Each suspension leg of a test rover turns on a shaft that ends inside the body. This part turns with the shaft and ends the leg's travel against two rubber buffers. Four are needed a year.

Seen along the shaft, with the leg at mid-travel:
- The shaft is 20 mm across, with two upright flats 17 mm apart.
- A shaft nut clamps the part with about 10 kN. There is 8 mm of shaft for its thickness.
- The buffers are 16 mm across. Their centres lie 75 mm from the shaft's axis, 32.3° to each side of upright.
- Travel must end at 20° each way.
- The torque at the stop is 50 N m.
- Screw heads 8.5 mm across stand in the same plane, 28 mm from the axis, at 60° to each side of upright and straight down.

The buffers and the 20° of travel fix the width. At the stop, 12.3° remain between the arm's middle and a buffer's centre, which is 16 mm at a 75 mm radius. The buffer takes 8 of that, so the arm is 16 mm wide. It meets the rubber 73 mm out and runs on to 85 mm.

The 50 N m puts 682 N on the buffer. Where the arm leaves its round boss, that bends it at 138 MPa (682 × 54.8 / 271), so I use 6.35 mm stainless 304 plate.

The hole has two flats, filed to fit the shaft's. Clamping friction takes about 36 N m (10 kN × 0.15 × 2 faces × 12 mm), and the flats carry the rest. The arm first slips through any play there: 0.3 mm would let it turn 1.7° each way, and travel could end at 21.7° instead of 20°. So I draw the hole's flats 16.8 mm apart, as the laser holds only about 0.1 mm, and have both filed evenly until they just slide over the shaft's: 0.05 mm of play leaves 0.3°, so travel ends by 20.3°. The boss has a 17 mm radius, clear of the screw heads, which begin at 24 mm. Apart from the filing, the part is a plain laser-cut profile with no bends.

The part in CadQuery (millimetres):

```python
"""Stop arm."""

import math
import cadquery as cq

plate_t = 6.35
corner_r = 6.5
rocker_bearing = (20, 32, 7, 35)  # F6804
shaft_flats = 17
stop_arm_l = 85
stop_arm_w = 16
boss_r = 17

neck_y = math.sqrt(boss_r**2 - (stop_arm_w / 2) ** 2)  # where the arm's sides meet the boss


def stop_arm_blank(thickness):
    """An arm joined to a boss round the origin, with the corners between them rounded."""
    blank = (
        cq.Workplane("XY")
        .moveTo(-stop_arm_w / 2, neck_y)
        .threePointArc((0, -boss_r), (stop_arm_w / 2, neck_y))
        .lineTo(stop_arm_w / 2, stop_arm_l)
        .lineTo(-stop_arm_w / 2, stop_arm_l)
        .close()
        .extrude(thickness)
        .edges("|Z").edges(">Y").fillet(4)
        .edges("|Z").edges("<Y").fillet(corner_r)
    )
    bore = (
        cq.Workplane("XY")
        .circle(rocker_bearing[0] / 2 + 0.15)
        .extrude(thickness)
        .intersect(
            cq.Workplane("XY")
            .rect(shaft_flats - 0.2, 2 * rocker_bearing[0])  # its flats are filed to fit the shaft's
            .extrude(thickness)
        )
    )
    return blank.cut(bore)


result = stop_arm_blank(plate_t)
```
